- First gear of a small lifting drive in a toy; it should keep the load up when the motor is off.
- Motor: steel shaft Ø2, knurled, 11.8 mm out of the can, with a bearing boss 1.6 mm high at its root; 8,000 rpm in either direction, for 3 s at most at a time.
- Mate: an acetal wheel with 28 straight teeth, module 0.5, 20°, 2.5 mm wide, each thinned by 0.05 mm for backlash. Its axis crosses at 90°, 9.5 mm from the shaft's axis and 7.9 mm above the can.
- Reduction: 28:1.
- Torque on the wheel: up to 13 N·mm.
- Greased once, for life.
- 200,000 a year.

A reduction of 28:1 on 28 teeth means a single start. The wheel's pitch radius is 7 mm, which leaves 2.5 mm for mine: a 5 mm pitch diameter, 6 mm over the thread.

That gives a lead angle of 5.7°. The wheel can't drive it back as long as friction stays above about 0.09, which greased plastic should give but without much to spare. A smaller diameter would hold worse, and it would also thin the wall over the shaft, now 0.9 mm at the thread's root.

The thread is 8 mm long and centred on the wheel, so it ends level with the shaft's tip and stays 2.3 mm clear of the motor's boss. The wheel's teeth are straight and my thread leans 5.7°, which takes up to 0.08 mm of the 0.1 mm backlash that the two have between them. The bore is 1.96 mm, pressed onto the knurled shaft. Thrust is only 13 / 7 = 1.9 N, which the press fit must hold.

I choose acetal because it slides well under grease. But the wheel is acetal too, and that pair wears faster than two unlike plastics. The thread rubs at 2.1 m/s; runs of 3 s at most limit the heat, yet the wear over the toy's life is still to be tested with its one greasing. It is injection moulded, and the mould's halves part along the axis, so nothing has to be unscrewed from them. Close to the parting line the thread's flanks are undercut by up to 0.04 mm, little enough for acetal to spring out.

CAD program (CadQuery, mm):

```python
"""Worm. Single start, right-handed; the middle of a groove lies on +x at z = 0.

z runs up the motor's shaft; z = 0 is the worm's middle, level with the wheel's axis and 7.9 above the can."""

import math
import cadquery as cq

PINION_BORE = 1.96
MODULE = 0.5
WORM_BACKLASH = 0.05
WORM_D = 5
WORM_LONG = 8

lead, pitch, flank = math.pi * MODULE, WORM_D / 2, math.tan(math.radians(20))
half = lambda r: lead / 4 + WORM_BACKLASH / 2 + (r - pitch) * flank
root, tip = pitch - 1.2 * MODULE, pitch + MODULE
section = cq.Workplane("XZ", origin=(0, 0, -3 * lead)).polyline([(root, -half(root)), (tip + 0.1, -half(tip + 0.1)), (tip + 0.1, half(tip + 0.1)), (root, half(root))]).close()
helix = cq.Wire.makeHelix(lead, lead, pitch).Edges()[0]
path = cq.Wire.assembleEdges([helix.translate(cq.Vector(0, 0, turn * lead)) for turn in range(-3, 3)])
groove = section.sweep(path, isFrenet=True, transition="transformed", clean=False)

worm = (
    cq.Workplane("XY")
    .cylinder(WORM_LONG, tip)
    .rotate((0, 0, 0), (0, 0, 1), 90)
    .cut(groove)
    .cut(cq.Workplane("XY").cylinder(2 * WORM_LONG, PINION_BORE / 2))
)

result = worm
```
